In a sewing head, an eccentric on the main shaft lifts the presser foot at every stitch. This connecting rod joins the eccentric to a rocking arm.

- Eccentric journal: 25.96 mm diameter, hardened and ground steel, 3 mm off the shaft's axis. It lies between two steel shoulders 8.5 mm apart.
- Arm pin: 6 mm diameter, unhardened steel, parallel to the shaft. It stands in the arm, beyond one of the shoulders, and ends 1.3 mm short of the other one's face, with a 0.6 mm chamfer. When the journal's centre is 3 mm above the shaft's axis, the pin's centre is 29 mm behind and 61.8 mm below that axis.
- Speed: 2,500 rpm, two shifts a day.
- Load: about 250 N along the rod, either way.
- Oil drips from wick cups above, one of them straight over the shaft's axis at the middle of the journal; there is no pump.
- 200 a year.

From journal to pin is 71 mm, and that is the rod's length. The journal slides at 3.4 m/s (π × 26 mm × 2,500/60), so the bearing matters more than the strength. I make the whole rod of phosphor bronze, which runs on both steel surfaces without separate bushes.

The bores are 26 and 6.03 mm, for 0.04 and 0.03 mm of play. The rod is 8 mm thick, which leaves 0.25 mm to each shoulder. The pin's full diameter covers only 6.35 mm of that. The pressure is 1.2 MPa on the journal and 6.6 MPa on the pin.

The eyes are 34 and 12 mm across, joined by a 7 mm waist with 6 mm fillets. At 250 N the waist carries 4.5 MPa. A 2.5 mm hole in the big eye catches the dripping oil. On the rod's centre line, which leans 24°, its mouth would be 7 mm in front of the drip (17 mm × sin 24°) and the journal could run dry, so the hole is turned 24° toward the back and points straight up. It is countersunk to 6 mm, as the eye swings 3 mm to either side and its tilt carries the mouth up to 0.8 mm further; a drop some 3 mm across still touches the countersink there. The small eye has an oil hole of 1.6 mm, square to the rod in its rear side, which is the upper one, where oil runs down the rod. Without it, the unhardened pin would have only what creeps in from the eye's faces.

The rod is milled from plate, with both bores finished in one set-up so that they are parallel.

The model, in build123d:

```python
"""Hop rod, drawn hanging straight down from the journal's centre; in the head it leans 24 degrees, its lower end to the back. x runs along the shaft, with the shoulders at 34.5 and 43, and y to the back."""

import math
from build123d import *

ECCENTRIC_D = 26
ECCENTRIC_X = (34.5, 43, 51.5)
HOP_ROD_L = 71
HOP_ROD_T = 8
HOP_ROD_LEAN = 24
WRIST_D = 6
X, Y, Z = Vector(1, 0, 0), Vector(0, 1, 0), Vector(0, 0, 1)


def prism(axis, sketch, start, end, mode=Mode.ADD):
    """Extrudes a sketch along an axis from start to end."""
    plane, way = {"x": (Plane.YZ, X), "y": (Plane.XZ, Y), "z": (Plane.XY, Z)}[axis]
    extrude(Pos(way * start) * (plane * sketch), abs(end - start), dir=way * math.copysign(1, end - start), mode=mode)


def bosses(axis, points, d, start, end, mode=Mode.ADD):
    with BuildSketch() as circles:
        with Locations(*points):
            Circle(d / 2)
    prism(axis, circles.sketch, start, end, mode)


def holes(axis, points, d, start, end):
    bosses(axis, points, d, start, end, Mode.SUBTRACT)


def rectangle(u0, u1, v0, v1, r=0):
    with BuildSketch() as face:
        with Locations(((u0 + u1) / 2, (v0 + v1) / 2)):
            RectangleRounded(abs(u1 - u0), abs(v1 - v0), r) if r else Rectangle(abs(u1 - u0), abs(v1 - v0))
    return face.sketch


def rod(length, big, small, start, end, waist):
    """A link from its big eye at the origin down to its small one; each eye is (bore, outside)."""
    with BuildSketch() as face:
        Circle(big[1] / 2)
        add(rectangle(-waist / 2, waist / 2, -length, 0))
        with Locations((0, -length)):
            Circle(small[1] / 2)
        fillet(face.vertices().filter_by(lambda v: abs(abs(v.X) - waist / 2) < 1e-6), 6)
    with BuildPart() as part:
        prism("x", face.sketch, start, end)
        holes("x", [(0, 0)], big[0], start, end)
        holes("x", [(0, -length)], small[0], start, end)
    return part.part


start = ECCENTRIC_X[0] + 0.25
middle = start + HOP_ROD_T / 2
with BuildPart() as part:
    add(rod(HOP_ROD_L, (ECCENTRIC_D, ECCENTRIC_D + 8), (WRIST_D + 0.03, 12), start, start + HOP_ROD_T, 7))
    with Locations(Pos(middle, 0, 0) * Rot(-HOP_ROD_LEAN, 0, 0) * Pos(0, 0, ECCENTRIC_D / 2 + 4)):
        CounterSinkHole(2.5 / 2, 6 / 2, ECCENTRIC_D / 2, counter_sink_angle=90)  # for oil, straight up in the head
    holes("y", [(middle, -HOP_ROD_L)], 1.6, 0, 2 * WRIST_D)  # for oil, on the upper side

result = part.part
```
